- Second skin for the underside of the tube sleeve at the top of a fall-arrest arch, one on each side of the harness eye. It takes scuffs and carries no load.
- The sleeve lies level, 90 mm across, and ends 180 mm from its middle.
- The eye's plate reaches 23 mm from the middle.
- One M6 thread per side, 165 mm from the middle, 16° below the horizontal on the rear.
- On the front, 20 mm bosses stand out level at 60 and 110 mm from the middle.
- The same piece should fit left and right.
- 50 a year; no forming tools to be made.

Nothing here needs strength, so it is 2 mm DC01 sheet, laser-cut flat and rolled to the sleeve's 45 mm radius. Its length is 150 mm: from the sleeve's end to 30 mm from the middle, 7 mm clear of the eye.

It wraps 155°, starting level with the sleeve's axis at the rear and passing underneath. The bosses begin at about 167°, so it stops roughly 10 mm short of them. Being under a half circle, it also goes on from the side without being sprung open.

Each piece needs one screw, but it has two 7 mm holes, 60 mm either side of its middle and 16° from the rear edge. On either side of the eye, one of them meets the thread. The edges are tumbled before powder coating.

The part in build123d (millimetres):

```python
"""Sleeve shell. A second skin under the sleeve, rolled up from its rear edge at z = 0.

Drawn a quarter turn from how it sits: z points to the front and x down. y = 0 is the shell's middle, 105 from the sleeve's.
"""

from math import cos, radians, sin
from build123d import *

SLEEVE_D = 90
SHELL_Y, SHELL_T, SHELL_WRAP, SHELL_SCREW_Y, SHELL_SCREW_ANGLE = (30, 180), 2, 155, 165, 16
Z = Vector(0, 0, 1)
ON = (Align.CENTER, Align.CENTER, Align.MIN)
SIDES = {-1: "left", 1: "right"}


def ring_of(radius, angles=(45, 135, 225, 315), centre=(0, 0)):
    return [(centre[0] + radius * cos(radians(a)), centre[1] + radius * sin(radians(a))) for a in angles]


def outline(points, radius=0, mode=Mode.ADD):
    shape = Face(Wire.make_polygon(points))
    add(shape.fillet_2d(radius, shape.vertices()) if radius else shape, mode=mode)


def barrel(diameter, z0, z1, points=((0, 0),), plane=Plane.XY, mode=Mode.ADD):
    """Cylinders from z0 to z1 along the normal of a plane."""
    with Locations(*[plane.location * Pos(x, y, z0) for x, y in points]):
        Cylinder(diameter / 2, z1 - z0, align=ON, mode=mode)


def bore(diameter, z0, z1, points=((0, 0),), plane=Plane.XY):
    barrel(diameter, z0, z1, points, plane, Mode.SUBTRACT)


def shell_screws():
    """Along the shell from its middle; it has a hole at each end, so that it serves on both sides."""
    return [s * (SHELL_SCREW_Y - sum(SHELL_Y) / 2) for s in SIDES]


r = SLEEVE_D / 2 + SHELL_T
with BuildPart() as shell:
    with BuildSketch(Plane.XZ):
        with Locations((0, r)):
            Circle(r)
            Circle(SLEEVE_D / 2, mode=Mode.SUBTRACT)
        outline([(0, r), *ring_of(2 * r, (-90, 0, SHELL_WRAP - 90), (0, r))], mode=Mode.INTERSECT)
    extrude(amount=(SHELL_Y[1] - SHELL_Y[0]) / 2, both=True)
    for y in shell_screws():
        bore(7, 0, SLEEVE_D, plane=Plane((0, y, r), z_dir=-Z.rotate(Axis.Y, -SHELL_SCREW_ANGLE)))

result = shell.part
```
